We need the shaft that carries a mower's wheel hub at one end and the last gear carrier at the other. Datum: the face that the hub is pulled against, with + toward the gears.

- Hub, −9.6 to 0: a hexagon of 8.02 mm across flats, then a 9.5 mm round for the last 3.3 mm. An M4 screw comes in from the front and ends at −2.3.
- Rubber seal for a 12 mm shaft, 1.1 to 4.1.
- Needle bearing, 12 mm bore without an inner ring, 5.1 to 15.1.
- Ball bearing, 12 mm bore, 16.7 to 24.7. It alone must fix the shaft endwise, both ways.
- Carrier, 26.3 to 31.1, with a hexagon hole of 8.05. Nothing may stand past it.

Torque peaks at 4.5 N·m. A knock brings 300 N across at −12.3 together with 13.2 N·m of bending and 110 N endwise. Water reaches the shaft as far as the seal. Yearly need: 200,000.

The needles run straight on the shaft, so it needs a hard, ground surface over a tough core. 16MnCr5 gives both: only race and journal are case-hardened. Cold heading forms the two hexagons with little waste at this volume.

The front hexagon is the smallest section. If all the bending there, 300 N × 9.3 mm + 13.2 N·m = 16 N·m, passed through it, the drilled section would see about 315 MPa. The core can carry that.

The race is ground to 11.995 mm and the ball bearing's journal to 12.005, a light press. A 15 mm collar stops the bearing on the gear side. A circlip in an 11.5 mm groove stops it on the other, in the gap between the bearings. The collar also seats the carrier.

A 9.48 mm round centres the hub, and the M4 thread is 8.2 mm deep for 7 mm of screw. Zinc covers the end that gets wet.

The model, in OpenSCAD:

```openscad
// Output shaft. z = 0 is its front end and +z runs toward the gears; the brief's datum lies at z = 9.3.
//
// Names that end in _AT are stations along the drive's axis, on which that datum is -21.7.

$fn = 96;
eps = 0.01;

HUB_AT = -24;
HUB_T = 2.6;
STUB_D = 9.5;
STUB_L = 3;
STUB_HEX_L = 6.3;
HEX_AF = 8;
HUB_PLAY = 0.02;
HUB_SEAT_DEEP = 0.3;
HUB_SCREW_D = 4;
HUB_SCREW_TAP = 8.2;
HUB_SCREW_DRILL = 9.4;
STEEL_W = 7;
LONG_PIN_L = 12;
END_PLAY = 0.1;
CARRIER_3_T = LONG_PIN_L - STEEL_W - 2 * END_PLAY;
CARRIER_3_AT = 4.6;
BARREL_AT = 3;
RACE_D = 11.995;
OUT_BEARING = [12, 28, 8];
JOURNAL_TIGHT = 0.005;  // k5, under the ball bearing
BALL_AT = BARREL_AT - OUT_BEARING[2];
CLIP_GROOVE = 11.5;
CLIP_SLOT = 1.1;
SHOULDER_AT = HUB_AT + HUB_T - HUB_SEAT_DEEP;
SHAFT_AT = SHOULDER_AT - STUB_L - STUB_HEX_L;
SHAFT_COLLAR_D = 15;
SHAFT_LEAD = 0.3;
JOURNAL_D = OUT_BEARING[0] + JOURNAL_TIGHT;

// How far a leaning wall moves over a length.
function lean(length, angle) = length * tan(angle);

// The room of a blind tapped hole that starts at z = 0 and runs to +z.
module tapped_hole(d, pitch, thread, drilled) {
    core = (d - pitch) / 2;
    rotate_extrude()
        polygon([
            [0, -eps], [d / 2, -eps], [d / 2, thread], [core, thread],
            [core, drilled], [0, drilled + lean(core, 31)]
        ]);
}

// A hexagon with a corner toward +x.
module hexagon(across_flats) {
    circle(d = across_flats / cos(30), $fn = 6);
}

RACE_Z = SHOULDER_AT - SHAFT_AT;
CLIP_Z = BALL_AT - CLIP_SLOT - SHAFT_AT;
COLLAR_Z = BARREL_AT - SHAFT_AT;
DRIVE_Z = CARRIER_3_AT - SHAFT_AT;
SHAFT_L = DRIVE_Z + CARRIER_3_T - 2 * END_PLAY;
HEX_CORNERS = 9.2;  // the die leaves the hexagons' corners a little round

// What the die takes off around a hexagon, from z = 0 up.
module hex_cut(length) {
    linear_extrude(length)
        difference() {
            circle(HEX_CORNERS);
            hexagon(HEX_AF);
        }
}

corner = HEX_CORNERS / 2;
stub = (STUB_D - HUB_PLAY) / 2;
race = RACE_D / 2;
groove = CLIP_GROOVE / 2;
journal = JOURNAL_D / 2;
collar = SHAFT_COLLAR_D / 2;
tip = HEX_AF / 2 - SHAFT_LEAD;
root = 0.25;  // fillet between the stub and its shoulder

corners = concat(
    [
        [0, 0], [tip, 0], [corner, corner - tip], [corner, STUB_HEX_L],
        [stub, STUB_HEX_L + SHAFT_LEAD]
    ],
    [for (i = [0 : 12]) let (a = 180 - 90 * i / 12)
        [stub + root + root * cos(a), RACE_Z - root + root * sin(a)]],
    [
        [race - SHAFT_LEAD, RACE_Z], [race, RACE_Z + 0.8],
        [race, CLIP_Z], [groove, CLIP_Z], [groove, CLIP_Z + CLIP_SLOT], [journal, CLIP_Z + CLIP_SLOT],
        [journal, COLLAR_Z], [collar, COLLAR_Z], [collar, DRIVE_Z],
        [corner, DRIVE_Z], [corner, SHAFT_L + tip - corner], [tip, SHAFT_L], [0, SHAFT_L]
    ]
);

difference() {
    rotate_extrude() polygon(corners);

    // hexagons for the hub and the output carrier
    translate([0, 0, STUB_HEX_L]) mirror([0, 0, 1]) hex_cut(STUB_HEX_L + eps);
    translate([0, 0, DRIVE_Z]) hex_cut(SHAFT_L - DRIVE_Z + eps);

    tapped_hole(HUB_SCREW_D, 0.7, HUB_SCREW_TAP, HUB_SCREW_DRILL);
}
```
